Inside a robot arm's spring balancer, this piston passes the push of three nested springs to a pull rod. Heights count forward from the outer spring's seat. The springs measure 226/174, 166/128 and 122/94 mm outside/inside and must seat at 0, 8 and 16 mm. A tube of 81 mm bore, 22 mm deep, stands on the piston at 16 mm. The rod is 32 mm across, with a 45 mm shoulder at 36 mm; its M30 nut, 46 mm across flats, bears at 2 mm. The cylinder bore is 241 mm, with a guide strip 9.5 x 2.5 mm between. Behind, a fixed rim comes within 21 mm. The springs push with 41 kN, 23 of it from the outer one, over a 132 mm stroke, and air must pass freely. Yearly need: 3,000.

Everything here is round about one axis, so I turn it from a sawn slice of C45.

The disc is 16 mm thick at the rim. Its weakest ring is 34 mm thick and runs through the air holes. There the springs' moment, at most 2.4 kN m, gives 2,400,000 / (140 × 34² / 6) = 89 MPa, well within C45. Steps of 173 and 127 mm centre the outer and middle springs with 0.5 mm of room all round. A hub of 81.08 mm takes the guide tube as a press fit.

A groove of 236 mm floor diameter holds the guide strip, so the steel, 239 mm at most, never touches the bore.

The nut sits in a recess 68 mm wide and 18 mm deep, which saves length behind the piston. Eight 6 mm holes on a 60 mm circle let the air through. They open into the recess just outside the nut's corners, and inside the guide tube at the front.

CAD program (FreeCAD, mm):

```python
"""Piston."""

import math
import FreeCAD as App
import Part
from FreeCAD import Vector

LEAD_IN = 0.5
LID_PILOT = 241
PISTON_T = 16
PISTON_HUB = (2, 36)
GUIDE_RING_T = 2.5
GUIDE_RING_Z = (-13, -3.3)
GUIDE_TUBE_BORE = 80
SEAT_STEP = 8
SPRINGS = dict(outer=(26, 226, 8.25), middle=(19, 166, 11.75), inner=(14, 122, 16.5))


def polar(r, angle):
    return r * math.cos(math.radians(angle)), r * math.sin(math.radians(angle))


def circle(count, d, start=0):
    return [polar(d / 2, start + 360 * k / count) for k in range(count)]


def contour(steps, sign):
    """The (diameter, z) corners of a stepped outside (sign 1) or bore (-1). Free edges get a lead-in; a groove's edges stay sharp."""
    zs, ds, points = steps[::2], steps[1::2], []
    sunk = [any(sign * e > sign * d for e in ds[:k]) and any(sign * e > sign * d for e in ds[k + 1:]) for k, d in enumerate(ds)]
    for k, d in enumerate(ds):
        for z, other, inward in ((zs[k], k - 1, 1), (zs[k + 1], k + 1, -1)):
            free = not 0 <= other < len(ds) or (sign * (d - ds[other]) > 4 * LEAD_IN and not sunk[other])
            points += [(d - 2 * sign * LEAD_IN, z), (d, z + inward * LEAD_IN)][::inward] if free else [(d, z)]
    return points


def half_section(outside, inside):
    """The sketch that a turned piece is revolved from."""
    corners = contour(outside, 1) + contour(inside, -1)[::-1]
    points = [Vector(d / 2, 0, z) for d, z in corners]
    return Part.Face(Part.makePolygon(points + points[:1]))


# each: z, diameter, z, diameter, ... z
PISTON_STEPS = [v for k, (wire, outside, _) in enumerate(list(SPRINGS.values())[:2], 1) for v in (outside - 2 * wire - 1, k * SEAT_STEP)]
PISTON_OUTSIDE = (-PISTON_T, LID_PILOT - 3, GUIDE_RING_Z[0], LID_PILOT - 2 * GUIDE_RING_T, GUIDE_RING_Z[1], LID_PILOT - 2, 0, *PISTON_STEPS, GUIDE_TUBE_BORE + 1.08, PISTON_HUB[1])
PISTON_INSIDE = (-PISTON_T, 68, PISTON_HUB[0], 32, PISTON_HUB[1])

piece = half_section(PISTON_OUTSIDE, PISTON_INSIDE).revolve(Vector(0, 0, 0), Vector(0, 0, 1), 360)

# air passes between the can's two rooms
PISTON_VENTS = [Part.makeCylinder(6 / 2, PISTON_HUB[1] - PISTON_HUB[0] + 2, Vector(x, y, PISTON_HUB[0] - 1))
                for x, y in circle(8, 60)]

result = piece.cut(PISTON_VENTS)
Part.show(result)
```
